A glazed cabinet door turns on two upright pins, one at each end of its hinge side. One design serves both.

Datum: the bracket's face towards the door; z towards the door, mm.
1. The bracket is 4 thick, with a 6.6 hole. An M6 lock nut, 7 high, goes on its far side.
2. The door's end stands at z 5.6. A nylon washer, 1.6 thick, 12 outside and 6.4 inside, lies against it.
3. In the door sits a plastic bush with a 6.0 bore, 15 deep.
4. The lower pin carries 255 N along its axis: 105 N of door and 150 N of hand on its handle. When the door is pulled against its stop, the upper pin takes 600 N sideways.
5. The pin must be held still while its nut is tightened, and there is room round it for a thin spanner.
6. Damp cleaning; 600 pins a year.

The side load settles the material. Taken at the middle of the length inside the bush, 600 N acts 8.3 mm from the pin's root, and 600 × 8.3 / 19.2 = 260 MPa. That is above the yield of soft 304, so I use 420 stainless and harden it after turning.

I start from hexagon bar, 13 mm across flats. A 4 mm collar left at full size fills the gap between bracket and washer, carries the door's weight, and gives the spanner its flats with no milling.

Above the collar the pin is 5.8 mm in diameter, which turns freely in the 6 mm bore. It is 15 mm long, of which the washer takes 1.6. The tip therefore stops 1.6 mm short of the bush's far end, and the weight stays on the washer. Below, 13 mm of M6 thread passes the bracket and the nut with 2 mm over. Both ends have a 0.7 mm lead.

The part in FreeCAD (millimetres):

```python
"""Pivot pin. A spanner holds the hexagon while the nut is tightened."""

import math

import FreeCAD as App
import Part
from FreeCAD import Vector

M6 = 6
PIN_D, PIN_L, PIN_LEAD, PIN_FLATS, PIN_COLLAR_T, PIN_STUB = 5.8, 15, 0.7, 13, 4, 13

corner_r = PIN_FLATS / 2 / math.cos(math.pi / 6)
corners = [
    Vector(corner_r * math.cos(i * math.pi / 3), corner_r * math.sin(i * math.pi / 3), 0)
    for i in range(6)
]
hexagon = Part.Face(Part.makePolygon(corners + [corners[0]]))
collar = hexagon.extrude(Vector(0, 0, PIN_COLLAR_T))
pin = Part.makeCylinder(PIN_D / 2, PIN_L, Vector(0, 0, PIN_COLLAR_T))
stub = Part.makeCylinder(M6 / 2, PIN_STUB, Vector(0, 0, -PIN_STUB))
body = collar.multiFuse([pin, stub])

bottom = min(body.Faces, key=lambda f: f.CenterOfMass.z)
top = max(body.Faces, key=lambda f: f.CenterOfMass.z)
result = body.makeChamfer(PIN_LEAD, bottom.Edges + top.Edges)
Part.show(result)
```
